- Covers the battery opening in the flat outer face of a drone's nacelle; opened by hand at every battery change.
- Datum: nacelle's middle plane x = 0, z upward, depth from the outer face.
- Opening: x ±27, z 350 to 512, in a wall 2.5 thick. Notches 8 high widen it to x ±32 at z 402 and 488.
- Face: about 73 wide at most; a pivot nut at z 595 must stay free.
- Under the cover: a plug 21 wide standing 17.5 proud at x 10, z 523, in a socket whose flange is 36 wide and 2.5 proud; the plug's two leads, 4 thick, which run down from it at x 4.5 and 15.5, up to 14.5 proud; a pull tab 13 proud at z 396; two screw heads at x ±16, z 343.5.
- Behind the opening: the battery, x ±25 with 1 of play each side for swelling, z 351 to 501, its front 5 behind the outer face.
- Fingers reach it best from the -x side.
- Air flows from the top down at up to 36 m/s and pulls it outward with about 7 N.
- Rain, sun, gloves.
- 40 a year.

The plug sets the depth. A blister 22 deep with a 1.6 wall clears its 17.5, and the cover runs from z 336 to 541 to take in plug and screw heads. Its nose is round and its tail ramps down, since air comes from above.

PA12 powder printing makes shell and catches in one piece. Printed nose up, the catches bend within the layers.

- On the -x side, two fixed hooks carry finger levers that stand out of the blister.
- Opposite them, 1 mm slits free two sprung catches, 7 wide. They give way when the levers are pushed.
- The barbs are 1.5 deep. The air's pull is estimated to draw the catches in by 0.4, which leaves about 1.1; to be tested.
- Beside a swollen battery the hatch can jam. The inner sides of hooks and catches lie at x ±27, and their tips reach 6.6 behind the face, 1.6 past the battery's front. To let go they come in by 1.5, to 25.5, but the battery may swell to 26. Their inner sides must be cut back by 1.5 over the last 2.5 of the tips, which leaves 1 clear.
- Tongues at both ends of the opening, 0.25 clear, locate the hatch lengthwise.

The part in CadQuery (millimetres):

```python
"""Hatch. The battery's blister. The nacelle's outer face is at y = -61, and the blister stands out toward -y. Two hooks with finger levers on the -x side; slits free two sprung catches opposite, which give way when the levers are pushed."""

import math
import cadquery as cq

SLIP = 0.25  # play between printed faces
NACELLE = (650, 650, 73, 3)  # nose, chord, thick, edge
OUTER_FACE = -61
END_WALL = 2.5
OPENING_Z = (350, 512)
HATCH_Z, HATCH_DEEP, HATCH_IN, HATCH_WALL = (336, 541), 22, 2.5, 1.6
HATCH_RAMP, HATCH_NOSE, HATCH_CORNER = 66, 17, 11
LATCHES_Z, LATCH_W = (488, 402), 7
LATCH_X = 32
LATCH_T = 5
LATCH_PLAY = 0.03
HATCH_BARB = 1.5  # allows for the air's pull on the blister, which draws its catches in


def block(x, y, z):
    """A box between two values on each axis."""
    return cq.Workplane("XY", origin=(x[0], y[0], z[0])).box(x[1] - x[0], y[1] - y[0], z[1] - z[0], centered=False)


def about(middle, size):
    return middle - size / 2, middle + size / 2


def along_z(points, z0, z1):
    return cq.Workplane("XY", origin=(0, 0, z0)).polyline(points).close().extrude(z1 - z0)


def on_circle(d, count, first=45):
    return [(d / 2 * math.cos(a), d / 2 * math.sin(a)) for a in (math.radians(first + k * 360 / count) for k in range(count))]


def foil_half(foil, z):
    """Half thickness at a height; v is the square root of the chord's share."""
    nose, chord, thick, edge = foil
    v = math.sqrt((nose - z) / chord)
    half = 5 * thick * (0.2969 * v - 0.126 * v**2 - 0.3516 * v**4 + 0.2843 * v**6 - 0.1036 * v**8)
    return half + edge / 2 * v**4


def hatch_body(wall=0):
    """The blister on the nacelle's outer face: a ramp at its tail and a round nose."""
    low, high = HATCH_Z[0] + wall, HATCH_Z[1] - wall
    heights = [low + (high - HATCH_NOSE - low) * k / 14 for k in range(15)] + [high - HATCH_NOSE * (1 - math.sin(math.radians(a))) for a in (22, 40, 56, 70)]
    heights[-1], rows = high, []
    for z in heights:
        ramp = min((z - low) / HATCH_RAMP, 1)
        nose = min(max(z - high + HATCH_NOSE, 0) / HATCH_NOSE * 0.94, 1)
        fall = 1 - math.sqrt(1 - nose**2)
        deep = 5 + (HATCH_DEEP - 5) * math.sin(ramp * math.pi / 2) - HATCH_NOSE * fall - wall * 1.1
        half = foil_half(NACELLE, z) - HATCH_IN - 5 * fall - wall
        corners = [(-half, OUTER_FACE + 12, z), (-half, OUTER_FACE - deep, z), (half, OUTER_FACE - deep, z), (half, OUTER_FACE + 12, z)]
        row = cq.Wire.makePolygon([cq.Vector(*p) for p in corners], close=True)
        corner = 5 + (HATCH_CORNER - 5) * math.sin(ramp * math.pi / 2) - wall
        rows.append(row.fillet2D(corner, sorted(row.Vertices(), key=lambda v: v.Y)[:2]))
    return cq.Workplane(obj=cq.Solid.makeLoft(rows[:15])).union(cq.Workplane(obj=cq.Solid.makeLoft(rows[14:])))


top, _, far, _ = NACELLE
face = OUTER_FACE
behind = face + END_WALL + 0.1
part = hatch_body().cut(hatch_body(HATCH_WALL)).cut(block((-far, far), (face, 0), (0, top)))

# Two tongues locate it in the opening
tongues = block((-22, 22), (face - 10, face + 2.5), (OPENING_Z[0] + SLIP, OPENING_Z[0] + SLIP + HATCH_WALL)).union(
    block((-22, 0), (face - HATCH_DEEP, face + 2.5), (OPENING_Z[1] - SLIP - HATCH_WALL, OPENING_Z[1] - SLIP))
)
part = part.union(tongues.intersect(hatch_body(HATCH_WALL / 2)))

for z in LATCHES_Z:
    side, x = foil_half(NACELLE, z) - HATCH_IN, LATCH_X - LATCH_PLAY
    back, roof = x - LATCH_T, face - HATCH_DEEP
    catch = [(side - 0.5, face - 0.3), (x, face - 0.3), (x, behind), (x + HATCH_BARB, behind + 0.2), (x + HATCH_BARB, behind + 0.8), (x - 0.8, behind + 4), (back, behind + 4),
             (back, roof + 10), (back - 5, roof + LATCH_T + 0.5), (19.5, roof + LATCH_T), (12, roof + HATCH_WALL / 2)]
    catch += [(side - HATCH_CORNER + a, roof + HATCH_CORNER + b) for a, b in on_circle(2 * HATCH_CORNER - HATCH_WALL, 16, -90)[:5]]
    lever = [(side - 1, face - 0.3), (side + 3, face - 0.3), (side + 4, face - 15), (side + 8, face - 22), (side + 15, face - 28), (side + 13, face - 31.5), (side + 4, face - 25.5), (side - 3, face - 15)]
    for s in (-1, 1):
        part = part.union(along_z([(s * a, b) for a, b in catch], *about(z, LATCH_W)))
    part = part.union(along_z([(-a, b) for a, b in lever], *about(z, LATCH_W - 0.4)))
    for way in (-1, 1):
        part = part.cut(block((21, far), (face - far, face), about(z + way * (LATCH_W + 1) / 2, 1)))

result = part
```
